Design the hub that joins a driven wheel to its half shaft on a 190 kg patrol robot; 80 are needed a year. Measured outward from a 30 mm hardened ring on the shaft, against which the hub is clamped, the shaft is 25 mm across up to 55 mm and then M16. An 8 × 7 × 40 parallel key lies from 8 to 48 mm. The nut takes 120 N m over a washer 40 mm across and 6 mm thick. The wheel seats at 61 mm on four M10 screws on a 100 mm circle, has a 58.2 mm centre bore, and its tyre runs at 49 mm. A 47 mm rubber cap closes the outer end. Peak torque is 105 N m, the wheel load 1.9 kN over an edge, and the place is wet.

Nearly every surface is round about one axis, so I turn the hub from C45, which stands the key's pressure, and zinc plate it.

The bore is 56 mm long, 1 mm more than the shaft's plain part, so the washer clamps the hub and not the shaft's shoulder. The nut's pull of about 37.5 kN presses 740 mm² under the washer with 51 MPa.

The keyway is broached right through. At 105 N m the key carries 8.4 kN on 3 × 32 mm of flank, 88 MPa. A barrel of 50 mm leaves 9 mm of steel over it.

The flange is 124 mm across and 16 mm thick, tapped M10 right through, so that screws can be put in from behind and wheel nuts don't draw them out. A 58 mm nose, 12 mm long, centres the wheel. Its 47 mm recess holds the washer, the foot of the nut and the cap's rim.

CAD program (build123d, mm):

```python
"""Rear hub. Z points outward along the shaft; the ring's face, from which the brief measures, lies at z = 26."""

import math
from build123d import *

def sind(angle):
    return math.sin(math.radians(angle))


def cosd(angle):
    return math.cos(math.radians(angle))


LEAD_IN, PRESS = 0.5, 0.02


def turned(profile):
    """A round piece from its profile of (radius, z)."""
    with BuildPart() as piece:
        with BuildSketch(Plane.XZ):
            Polygon(*profile, align=None)
        revolve(axis=Axis.Z)
    return piece.part


def block(x0, x1, y0, y1, z0, z1):
    return Solid.make_box(x1 - x0, y1 - y0, z1 - z0, Plane((x0, y0, z0)))


def on_circle(diameter, count, first=45):
    return [(diameter / 2 * cosd(first + 360 * k / count), diameter / 2 * sind(first + 360 * k / count)) for k in range(count)]


KNUCKLE_FACE = 33
BEARING_SEAT = 47
BEARING_WIDTH = 14
BEARING_GAP = 20
INNER_BEARING = KNUCKLE_FACE + 4
OUTER_BEARING = INNER_BEARING + BEARING_WIDTH + BEARING_GAP
NUT_FACE = OUTER_BEARING + BEARING_WIDTH
HUB_FACE, HUB_FLANGE, HUB_RIM, HUB_PILOT, HUB_NOSE, STUD_CIRCLE = 87, 16, 124, 58, 12, 100
HUB_WASHER = 3


def hub_outside(start, barrel):
    back = HUB_FACE - HUB_FLANGE
    return [(barrel / 2 - 1, start), (barrel / 2, start + 1), (barrel / 2, back), (HUB_RIM / 2 - 1, back), (HUB_RIM / 2, back + 1), (HUB_RIM / 2, HUB_FACE - 1), (HUB_RIM / 2 - 1, HUB_FACE), (HUB_PILOT / 2, HUB_FACE), (HUB_PILOT / 2, HUB_FACE + HUB_NOSE - 1), (HUB_PILOT / 2 - 1, HUB_FACE + HUB_NOSE)]


def hub(profile):
    with BuildPart() as piece:
        add(turned(profile))
        with Locations([(x, y, HUB_FACE) for x, y in on_circle(STUD_CIRCLE, 4)]):
            Hole(5)
    return piece.part


HALF_SHAFT = 25
AXLE_KEY = 8
AXLE_KEYWAY = 15.8
REAR_HUB_START = 26
REAR_HUB_BARREL = 50
AXLE_WASHER = (17, 40, 6)  # DIN 7349; it bears on 740 mm2 of the hub, at 50 MPa
REAR_WASHER_SEAT = NUT_FACE + HUB_WASHER - AXLE_WASHER[2]


def rear_hub_inside():
    r, recess = HALF_SHAFT / 2, (BEARING_SEAT - PRESS) / 2
    return [(recess + LEAD_IN, HUB_FACE + HUB_NOSE), (recess, HUB_FACE + HUB_NOSE - LEAD_IN), (recess, REAR_WASHER_SEAT), (r, REAR_WASHER_SEAT), (r, REAR_HUB_START + LEAD_IN), (r + LEAD_IN, REAR_HUB_START)]


with BuildPart() as piece:
    add(hub(hub_outside(REAR_HUB_START, REAR_HUB_BARREL) + rear_hub_inside()))
    add(block(0, AXLE_KEYWAY, -AXLE_KEY / 2, AXLE_KEY / 2, 0, NUT_FACE), mode=Mode.SUBTRACT)

result = piece.part
```
